This is the turning housing of a gearless wheel motor for a robotic mower that works in wet grass. Distances run inward along the axle from the face against which the wheel rim sits. The rim has a 36.3 mm centre hole and five sockets, 9 mm deep, 10.2 mm wide at the bottom and tapering by 1.5 degrees a side to 10.7 mm at the mouth, on a 29 mm radius, each with an M4 screw. A 28 x 8 mm ball bearing has its inner side at 3.5 mm. A magnet ring, 99.94 mm outside and glued into the housing, lies from 14 to 42 mm and runs 0.5 mm clear of the stator. A brake ring 3.8 mm thick lies against the end wall at 3.5 mm, with five 5 mm holes on a 19 mm radius. A cover closes the open end at 52 mm with a 99.92 mm spigot, whose O-ring seals against the housing's bore, and five M4 screws on a 56 mm radius. The rim leaves 124 mm across. Loads are 10 N m of drive, 6 N m of braking and 220 N on the wheel. Yearly need: 80,000.

The 0.5 mm air gap rules this part: magnet ring and bearing must share one axis. The shell is die cast in A380, and both seats are then turned in one chucking, the ring's to 100 mm and the bearing's to 27.98 mm for a press fit.

At 80,000 a year the casting can bring all the driving features with it. Five 10 mm dogs enter the rim's sockets, so the M4 screws only clamp: 10 N m / (5 x 29 mm) = 69 N on each dog. Five small lugs inside drive the brake ring with 6 N m / (5 x 19 mm) = 63 N each.

The wheel end is closed. The bearing sits in a blind boss with a 3 mm roof, so no seal is needed on that side. The end wall is 3.5 mm and the wall round the magnets 3.3 to 3.8 mm, widening toward the open end for draft. Five outer lugs, 12 mm long, hold the cover's screws outside the sealed bore.

The model, in OpenSCAD:

```openscad
// Hub shell. Z = 0 is the face against which the rim sits. Z points outward, toward the rim, so distances inward are negative.

$fn = 180;
eps = 0.01;

SHELL_R = 54;
SHELL_L = 52;
SHELL_WALL = 3.5;
ROTOR_R = 50;
DOG_R = 29;
DOG_D = 10;
DOG_H = 9;
LUG_R = 56;
LUG_D = 9;
LUG_H = 12;
BOLTS = 5;
BRAKE_RING = 3.8;
BRAKE_SCREW_R = 19;
BRAKE_LUG_D = 5;
SEAT_6001 = 27.98;

// Points evenly spaced on a circle.
function polar(radius, count, first = 0) =
    [for (k = [0 : count - 1]) let (a = first + 360 * k / count) [radius * cos(a), radius * sin(a)]];

// A round post or hole from z0 to z1. It measures d at z1, and widens toward z0.
module pin(z0, z1, d, draft = 0) {
    height = abs(z1 - z0);
    translate([0, 0, z0])
        rotate([z1 < z0 ? 180 : 0, 0, 0])
            cylinder(h = height, r1 = d / 2 + height * tan(draft), r2 = d / 2);
}

// A solid of revolution about Z from (radius, z) points.
module turned(profile) {
    rotate_extrude() polygon(profile);
}

ROTOR_Z = -14;
DOG_THREAD = 8.2;
BRAKE_LUGS = polar(BRAKE_SCREW_R, BOLTS);

// A blind tapped hole, drilled 1.2 deeper than its thread.
module tapped(top, thread, d, core) {
    turned([
        [0, top + eps], [d / 2, top + eps], [d / 2, top - thread], [core / 2, top - thread],
        [core / 2, top - thread - 1.2], [0, top - thread - 1.2 - core / 2 * tan(31)]
    ]);
}

module hub_shell_casting() {
    difference() {
        union() {
            turned([
                [0, DOG_H], [0, DOG_H - 3], [10.9, DOG_H - 3], [11, 4.5], [13.3, 4.5], [13.7, -SHELL_WALL],
                [ROTOR_R - 2.8, -SHELL_WALL], [ROTOR_R - 1.8, -SHELL_WALL - 1],
                [ROTOR_R - 1.5, ROTOR_Z], [ROTOR_R - 0.5, -SHELL_L], [SHELL_R, -SHELL_L],
                [SHELL_R - 0.9, -1.2], [SHELL_R - 2, 0], [17.9, 0], [17.5, DOG_H]
            ]);
            for (p = polar(DOG_R, BOLTS))
                translate(p) pin(-1, DOG_H, DOG_D - 0.1, 1.5);
            for (p = polar(LUG_R, BOLTS))
                translate(p) pin(-SHELL_L, LUG_H - SHELL_L, LUG_D - 0.6, 1.5);
            // they drive the brake's toothed ring
            for (p = BRAKE_LUGS)
                translate(p) pin(-1, 0.3 - SHELL_WALL - BRAKE_RING, BRAKE_LUG_D - 0.35, 1.5);
        }
        for (p = polar(DOG_R, BOLTS))
            translate(p) pin(DOG_H + eps, 1, 2.5, 2);
    }
}

difference() {
    hub_shell_casting();

    // seat of the magnet ring
    turned([
        [0, ROTOR_Z], [ROTOR_R, ROTOR_Z], [ROTOR_R, 0.8 - SHELL_L], [ROTOR_R + 0.8, -SHELL_L],
        [ROTOR_R + 0.8, -SHELL_L - eps], [0, -SHELL_L - eps]
    ]);

    // bearing 6001
    turned([
        [0, 4.5], [SEAT_6001 / 2, 4.5], [SEAT_6001 / 2, 0.5 - SHELL_WALL], [14.5, -SHELL_WALL],
        [14.5, -SHELL_WALL - eps], [0, -SHELL_WALL - eps]
    ]);

    for (p = polar(DOG_R, BOLTS))
        translate(p) tapped(DOG_H, DOG_THREAD, 4, 3.3);
    for (p = polar(LUG_R, BOLTS))
        translate(p) pin(-SHELL_L - eps, LUG_H - SHELL_L + eps, 4);
}
```
